Design the spacer that carries the decks of a small indoor robot. Eight go into each robot, 1,600 a year, in two storeys of four, and one part must serve both.

- Each storey is 104 mm high, face to face.
- Below the first storey lies a 7.9 mm chassis plate with 9 mm holes. An M8 × 20 screw comes up through each.
- Between the storeys lies a 3 mm deck with 8.4 mm holes. The upper spacer stands directly over the lower one and must clamp this deck.
- On top lies a 4.8 mm deck, also with 8.4 mm holes, held by M8 lock nuts 9.2 mm high.

The spacers also locate the decks sideways. A person leaning on the robot's trays puts about 400 N of pull or push into one spacer. The fitter has only open spanners in there, and the air is kitchen-damp.

One part serves both storeys if it has a male thread on top and a female one below: the lower post's stud passes through the deck and screws into the post above.

I make it from 15.875 mm hexagon bar, so the spanner flats come with the stock and only the ends need turning. Free-cutting steel suits 1,600 turned and tapped pieces a year, and zinc plating suits the damp.

The M8 stud is 15 mm long. Through the 4.8 mm deck and a 9.2 mm nut it needs 14; through the 3 mm deck it leaves 12 mm of engagement in the next post. The thread below is 17 mm deep, so neither that stud nor the M8 × 20 screw, which enters 12 mm, reaches its end.

At the root of the stud a relief, 6.2 mm in diameter and 2.5 wide, lets the hexagon's face sit flat on the deck. It is the weakest section. The person's 400 N over its 30 mm² is only 13 MPa, but tightening pulls far harder. The 25 N m usual for an M8 screw of class 8.8 would put about 25 / (0.2 × 0.008) = 15,600 N into the relief, or 520 MPa, and cold-drawn free-cutting steel yields near 400 MPa. So the upper posts and the lock nuts must be tightened to 10 N m at most, with an open-ended torque spanner: that is up to 6,250 N, or 207 MPa, and with the twist near 300 MPa.

The model, in build123d:

```python
"""Post."""

from build123d import *

PITCH = {3: 0.5, 4: 0.7, 5: 0.8, 6: 1, 8: 1.25, 10: 1.5}
POST_LENGTH, POST_FLATS, POST_STUD = 104, 15.875, 15
POST_TAP, POST_RELIEF = 17, (6.2, 2.5)  # depth; diameter and width


def turned(*points):
    """Revolves the outline (radius, z) about z."""
    with BuildSketch(Plane.XZ) as outline:
        with BuildLine():
            Polyline(*points, close=True)
        make_face()
    revolve(outline.sketch, Axis.Z)


def tapped_end(size, face, depth, way):
    """The outline (radius, z) of a blind thread in the end of a turned piece, from the drill's point to the face."""
    core = round(size - PITCH[size] + 0.01, 1) / 2
    floor = face + way * (depth + 3 * PITCH[size])
    return [(0, floor + way * core * 0.6), (core, floor), (core, face + way * depth), (size / 2, face + way * depth), (size / 2, face)]


relief_d, relief = POST_RELIEF
top = POST_LENGTH + POST_STUD
with BuildPart() as post:
    turned(*tapped_end(8, 0, POST_TAP, 1), (POST_FLATS, 0), (POST_FLATS, POST_LENGTH), (relief_d / 2, POST_LENGTH),
           (relief_d / 2, POST_LENGTH + relief), (4, POST_LENGTH + relief), (4, top - 1), (3, top), (0, top))
    with BuildSketch():
        RegularPolygon(POST_FLATS / 2, 6, major_radius=False)
    extrude(amount=top, mode=Mode.INTERSECT)

result = post.part
```
